Two of these rods run up inside a helicopter's hollow rotor shaft and carry cyclic control from a rocker below it to a lever above. Datum: shaft axis and lower pin, at zero stroke.

- Level, parallel 6 mm pins: the lower 26 mm from the axis, the upper 15 mm out on the same side and 810 mm higher.
- Each pin turns in a pressed bush, 8 mm outside and 10 mm long. The forks are 10.4 mm wide.
- The shaft's 38 mm bore runs from 112 to 725 mm above the datum. A bar on the axis fills 6 mm to each side, toward the rods. Guides leave a slot 11.2 mm wide.
- Travel: 40 mm up, 18 mm down, plus 5 mm either way from tilt.
- Load: 1.9 kN, push and pull.
- 40 a year.

A straight rod between these pins would hit the shaft's mouth, so this one is cranked. It is laser-cut from 10 mm alloy steel plate, which gives crank and both eyes in one profile without bending. The eyes are reamed in a jig for the bushes.

Inside the shaft the rod is 10 mm square, centred 12.5 mm from the axis. That leaves the bare steel 1.5 mm to the bar and 0.8 mm from its outer corners to the bore. The crank ends about 60 mm above the lower pin. Raised by 45 mm, it still stays some 7 mm below the shaft.

The offset costs bending: 1,900 N × 12.7 mm on a 10 mm square is 145 MPa, plus 19 MPa direct, which is why it is alloy steel. As a free column it would buckle near 2.6 kN; the bore and the bar beside it also limit its bowing.

They have to, at every full load. The thrust runs about 8 mm beside the rod's middle: 1,900 N × 8 mm × (810 mm)² / (8 × 205,000 MPa × 833 mm⁴) is a bow of 7.3 mm, more in push and about 4 mm in pull, against gaps of 1.5 and 0.8 mm. Bare steel would rub on bar and bore as the tilt slides it up and down. So the rod carries self-adhesive UHMW polyethylene tape, 10 mm wide and 0.5 mm thick with its adhesive, on the faces toward the bar and toward the bore, from 65 to 750 mm above the lower pin. Over the whole travel the tape's ends stay outside the shaft, whose mouths can't peel them. That leaves 1 mm to the bar and 0.3 mm to the bore. At full tilt the upper pin swings 15 − √(15² − 5²) = 0.9 mm toward the bar, which the 1 mm still takes.

The model, in CadQuery:

```python
"""Control rod. A square steel bar, cranked below the shaft to reach the rocker."""

import cadquery as cq

SNUG = 0.02

SWASH_Z = 1290
LEVER_Z = 2100
ROD_THICK = 10
ROD_AT = 12.5
ROD_EYE = 7
ROD_TOP = 15
ROD_FOOT = 26
PIVOT_BUSH = (6, 8, 10)

long, eye, inner, outer = LEVER_Z - SWASH_Z, ROD_EYE, ROD_AT - ROD_THICK / 2, ROD_AT + ROD_THICK / 2
# Not drawn: sliding tape, 0.5 thick, on the faces toward the bar and toward the bore, from z = 65 to 750
rod = (
    cq.Workplane("XZ")
    .polyline([(ROD_FOOT - eye, -eye), (ROD_FOOT + eye, -eye), (ROD_FOOT + eye, 16), (outer, 56), (outer, long - 26), (ROD_TOP + eye, long - 10), (ROD_TOP + eye, long + eye),
               (inner, long + eye), (inner, 48), (ROD_FOOT - eye, 14)])
    .close()
    .extrude(ROD_THICK / 2, both=True)
)
rod = rod.edges("|Y").filter(lambda e: 0 < e.Center().z < long).fillet(20)
rod = rod.edges("|Y and (>Z or <Z)").fillet(6.5)

pivots = (
    cq.Workplane("XZ")
    .pushPoints([(ROD_FOOT, 0), (ROD_TOP, long)])
    .circle((PIVOT_BUSH[1] - SNUG) / 2)
    .extrude(ROD_THICK, both=True)
)

result = rod.cut(pivots)
```
